When a manual wheelchair rides on a motion platform that pitches 6° each way, its front castors must stay where they are. This tray sits on the steel deck under one castor. The castor is 200 mm in diameter, carries about 220 N and stands 144 mm ahead of the deck's centre, up to 285 mm out from the centre seam, or nearer to it on narrow chairs. The tray may cover 75 to 280 mm ahead and 0 to 300 mm out. It is held by six M6 threads in the deck, on a 52 mm circle centred 179 ahead and 44 out, and comes off from above for powered chairs. A screw head 10.5 mm across and 3.3 mm high stands on the deck at 94 ahead, 98 out. The same piece must fit left and right, turned half round. Six a year.

At six a year I mill the tray from 6061 plate: floor, lips and screw seats come from one block, with no weld to distort it. Powder coating finishes it.

Two lips across the direction of travel stand 13 mm above the 12 mm floor. A 200 mm castor meets such a lip 49 mm before its contact point gets there, and needs about 220·49/87 = 124 N to climb it. The rear lip stands just behind the castor. The front one leaves it 263 − 49 − 144 = 70 mm to roll, but the chair's rear wheels lie between rollers, which hold the chair at 6°. So the castor stays through the pitching, yet the chair can still be driven off. The lips are 168 mm apart inside and slope down over the last 40 mm at both ends. At 285 mm out only 4.8 mm of lip is left, which a castor climbs at about 220·30.5/95.2 = 70 N; its own share of a 6° slope is 220·sin 6° = 23 N, so it is held there too.

The floor runs 290 mm outward, so narrow and wide chairs both find it. The screw heads sink into counterbores 5 mm deep, with 7 mm left beneath.

A pocket 12 mm wide and 4.5 mm deep underneath clears the deck's screw head. There are two, placed symmetrically, because the tray is turned round for the other side.

The model, in build123d:

```python
"""Castor plate, as it lies on the left. The origin is the middle of its underside, 179 ahead of the deck's centre and 150 out; x points ahead, y outward and z up."""

from build123d import *

SIDES = (-1, 1)  # right, left
INNER_Y = 98
CLEAR = {3: 3.4, 4: 4.5, 5: 5.5, 6: 6.6, 8: 9}  # clearance holes
STRIP_X = (-127, -81, -11, 59, 129)  # cross seams between the deck's sheets, ahead of its centre
STRIP_W = STRIP_X[3] - STRIP_X[2]
STRIP_MIDDLE = STRIP_X[2] + STRIP_W / 2
PLATE_X, PLATE_Y, PLATE_W, PLATE_L, PLATE_T = 179, 150, 192, 290, 12
PLATE_LIP, PLATE_LIP_H, PLATE_RAMP, PLATE_RAMP_END = 12, 25, 40, 14
PLATE_RING, PLATE_RING_Y, PLATE_SEAT, PLATE_BORE = 52, 44, 7, 12
PLATE_POCKET_X = PLATE_X - STRIP_MIDDLE - STRIP_W
PLATE_POCKET_DEEP = 4.5
PLATE_SCREWS = [(PLATE_X + spot.position.X, PLATE_RING_Y + spot.position.Y) for spot in PolarLocations(PLATE_RING / 2, 6, start_angle=90)]
UP = (Align.CENTER, Align.CENTER, Align.MIN)
PLATE_POCKETS = [(side * PLATE_POCKET_X, INNER_Y - PLATE_Y) for side in SIDES]  # one for each half of the deck

half = PLATE_L / 2
with BuildPart() as plate:
    with BuildSketch(Plane.YZ):
        Polygon((-half, 0), (half, 0), (half, PLATE_RAMP_END), (half - PLATE_RAMP, PLATE_LIP_H), (PLATE_RAMP - half, PLATE_LIP_H), (-half, PLATE_RAMP_END), align=None)
    extrude(amount=PLATE_W / 2, both=True)
    with Locations((0, 0, PLATE_T)):
        Box(PLATE_W - 2 * PLATE_LIP, 2 * PLATE_L, PLATE_LIP_H, align=UP, mode=Mode.SUBTRACT)
    with Locations(*[(x - PLATE_X, y - PLATE_Y, PLATE_T) for x, y in PLATE_SCREWS]):
        CounterBoreHole(CLEAR[6] / 2, PLATE_BORE / 2, PLATE_T - PLATE_SEAT)
    with Locations(*PLATE_POCKETS):
        Cylinder(PLATE_BORE / 2, PLATE_POCKET_DEEP, align=UP, mode=Mode.SUBTRACT)

result = plate.part
```
